On a toy quadcopter, a loop of soft light fibre comes closest to the guard at one point in each quarter, and there the two must be tied together. That takes four pieces a craft, 400,000 a year.

Put the datum at the fibre's centre. The fibre is 3 mm in diameter. The guard is a 1.3 mm glass fibre rod, bent to 100 mm radius, and its centre lies 3.45 mm further out at the same height. Both run in the same direction here. The fibre is already in place when this piece is pushed up on it from below. The rod is threaded through afterwards, end first, and must still be able to slide when the guard flexes. The fibre springs lightly outward. It is lit, and we don't want a dark spot.

To avoid a dark spot the clip is clear polycarbonate, moulded in many cavities. It is 4.5 mm long with rounded corners, and the mould parts across its middle.

The fibre is in place first, so it gets an open jaw that faces upward. The mouth is 2.6 mm wide against a 3 mm fibre: the soft fibre squeezes through and the lips hold it. The lips flare outward to find the fibre.

The rod comes later and end first, so it gets a closed eye. At 1.5 mm it leaves 0.2 mm of play, enough for the curved rod to slide in a straight hole. Each end of the eye widens to 2 mm, to catch the rod's tip during threading. The walls round jaw and eye are 1 mm, and 1.2 mm remains between the two.

The model, in CadQuery:

```python
"""Hoop clip."""

from math import cos, radians, sin
import cadquery as cq

HOOP_R = 100
HOOP_D = 1.3
LEAD_IN = 1
PLAY = 0.2
SLEEVE_FROM = 50.25
FIBRE_D = 3
FIBRE_OFF = 4.3
CLIP_L, CLIP_WALL, CLIP_MOUTH, CLIP_BLEND = 4.5, 1, 2.6, 0.9
CLIP_R = SLEEVE_FROM - CLIP_L / 2
OUTER_RUN, APEX_ANGLE = [(21, -50), (52, -35)], 50


def turned(x, y, angle):
    a = radians(angle)
    return x * cos(a) - y * sin(a), x * sin(a) + y * cos(a)


def track_end(start, heading, run):
    """End point of a chain of tangent bends, each a radius and a signed angle."""
    x, y = start
    for radius, angle in run:
        r = radius if angle > 0 else -radius
        h0, h1 = radians(heading), radians(heading + angle)
        x += r * (sin(h1) - sin(h0))
        y += r * (cos(h0) - cos(h1))
        heading += angle
    return x, y


CLIP_END = turned(CLIP_R + CLIP_L / 2, -FIBRE_OFF, 45)
OUTER_X, OUTER_Y = track_end(CLIP_END, 45, OUTER_RUN)
APEX_R = OUTER_Y / sin(radians(APEX_ANGLE))
APEX = OUTER_X + APEX_R * (1 - cos(radians(APEX_ANGLE)))


def hoop_eye(length):
    """Hole along Y for the hoop, with a lead-in at each end."""
    r = (HOOP_D + PLAY) / 2
    return (
        cq.Workplane("XY")
        .polyline([
            (0, -length / 2),
            (r + 0.25, -length / 2),
            (r, -length / 2 + LEAD_IN),
            (r, length / 2 - LEAD_IN),
            (r + 0.25, length / 2),
            (0, length / 2),
        ])
        .close()
        .revolve(360, (0, 0, 0), (0, 1, 0))
    )


def jaw_opening(length):
    """Seat for a fibre, with a narrower mouth and a lead-in."""
    lips = [(CLIP_MOUTH / 2, 0), (CLIP_MOUTH / 2, 1.3), (CLIP_MOUTH / 2 + 0.6, 2.6)]
    mouth = (
        cq.Workplane("XZ")
        .polyline(lips + [(-x, y) for x, y in lips[::-1]])
        .close()
        .extrude(length / 2, both=True)
    )
    return cq.Workplane("XZ").circle(FIBRE_D / 2).extrude(length / 2, both=True).union(mouth)


reach, jaw, eye = HOOP_R - APEX, FIBRE_D / 2 + CLIP_WALL, (HOOP_D + PLAY) / 2 + CLIP_WALL

outline = (
    cq.Workplane("XY")
    .box(jaw + reach + eye + 0.1, CLIP_L, 4 * jaw)
    .edges("|Z")
    .fillet(CLIP_BLEND)
    .translate(((reach + eye - jaw) / 2, 0, 0))
)

clip = (
    cq.Workplane("XZ")
    .circle(jaw)
    .extrude(CLIP_L / 2, both=True)
    .union(
        cq.Workplane("XZ")
        .center(reach / 2, 0)
        .slot2D(reach + 2 * eye, 2 * eye)
        .extrude(CLIP_L / 2, both=True)
    )
    .cut(jaw_opening(CLIP_L))
    .intersect(outline)
    .cut(hoop_eye(CLIP_L).translate((reach, 0, 0)))
)

result = clip
```
